- Turns a circuit breaker's charging shaft from a motor-driven slip clutch.
- The shaft is 19.05 mm across with two flats 12.7 mm apart. At least 12 mm of its length should be engaged. The electrician brings the two together by hand and by feel.
- Measured from the clutch's end face: a 28 mm pilot bore, free for 4 mm inward; four M5 threads on a 46 mm circle; face diameter 62 mm. The breaker's front is at least 46 mm away.
- Torque: 30 N m in normal use, 36 N m as the clutch slips, every time the shaft meets its stop.
- Indoor switch rooms; bare hands touch it. 60 a year.

A round flange with a nose on it is lathe work, and the repeated blow at the stop asks for steel, so I turn it from C45 bar and blacken it against rust.

The pilot, 27.96 × 3 mm, centres it in the clutch and stays 1 mm off the bottom. Four M5 screws through the 6 mm flange share the torque: 36 / (4 × 0.023) = 391 N each.

The socket is milled, 13.3 mm across the flats and 20.4 mm the long way. That leaves 0.3 mm a side on the flats, enough to find the shaft by hand, for about 2.5 degrees of play each way. It is 18 mm deep with a 2 mm lead-in, so up to 16 mm grips fully.

The 30 mm nose keeps 3.9 mm of wall at the corners, behind the lead-in. Taken as a tube of that wall, it sees about 10 MPa of shear at 36 N m. Overall it stands 28 mm from the clutch.

The model, in OpenSCAD:

```openscad
// Drive adapter.

$fn = 96;

CLEAR_5 = 5.5;  // clearance hole
LEAD_IN = 0.5;
CLUTCH_D = 62;
CLUTCH_BORE = 28;
ADAPTER_L = 28;
ADAPTER_FLANGE_T = 6;
ADAPTER_CIRCLE = 46;
NOSE_D = 30;
NOSE_R = 2;
PILOT_D = CLUTCH_BORE - 0.04;
PILOT_L = 3;
// takes a 3/4 inch breaker shaft, 1/2 inch across its flats
SOCKET_L = 20.4;
SOCKET_W = 13.3;
SOCKET_R = 3;
SOCKET_DEPTH = 18;
SOCKET_LEAD_IN = 2;
eps = 0.01;

flange = CLUTCH_D / 2;
nose = NOSE_D / 2;
pilot = PILOT_D / 2;

// Round hole from z0 to z1, cut clear of both faces.
module bore(d, z0, z1) {
    translate([0, 0, z0 - eps])
        cylinder(h = z1 - z0 + 2 * eps, d = d);
}

// Hull of a child placed at each corner centre of the socket.
module socket_hull() {
    hull()
        for (x = [-1, 1], y = [-1, 1])
            translate([x * (SOCKET_L / 2 - SOCKET_R), y * (SOCKET_W / 2 - SOCKET_R), 0])
                children();
}

module socket() {
    translate([0, 0, ADAPTER_L - SOCKET_DEPTH])
        socket_hull()
            cylinder(h = SOCKET_DEPTH - SOCKET_LEAD_IN + eps, r = SOCKET_R);

    // flared mouth
    translate([0, 0, ADAPTER_L - SOCKET_LEAD_IN])
        socket_hull()
            cylinder(h = SOCKET_LEAD_IN + eps, r1 = SOCKET_R, r2 = SOCKET_R + SOCKET_LEAD_IN + eps);
}

module body() {
    rotate_extrude()
        polygon(concat(
            [
                [0, -PILOT_L],
                [pilot - LEAD_IN, -PILOT_L],
                [pilot, LEAD_IN - PILOT_L],
                [pilot, 0],
                [flange - LEAD_IN, 0],
                [flange, LEAD_IN],
                [flange, ADAPTER_FLANGE_T - LEAD_IN],
                [flange - LEAD_IN, ADAPTER_FLANGE_T]
            ],
            // fillet between flange and nose
            [for (a = [270:-5:180])
                [nose + NOSE_R + NOSE_R * cos(a), ADAPTER_FLANGE_T + NOSE_R + NOSE_R * sin(a)]],
            [
                [nose, ADAPTER_L - 1],
                [nose - 1, ADAPTER_L],
                [0, ADAPTER_L]
            ]
        ));
}

module adapter() {
    difference() {
        body();
        socket();
        for (k = [0:3])
            rotate([0, 0, 45 + 90 * k])
                translate([ADAPTER_CIRCLE / 2, 0, 0])
                    bore(CLEAR_5, 0, ADAPTER_FLANGE_T);
    }
}

adapter();
```
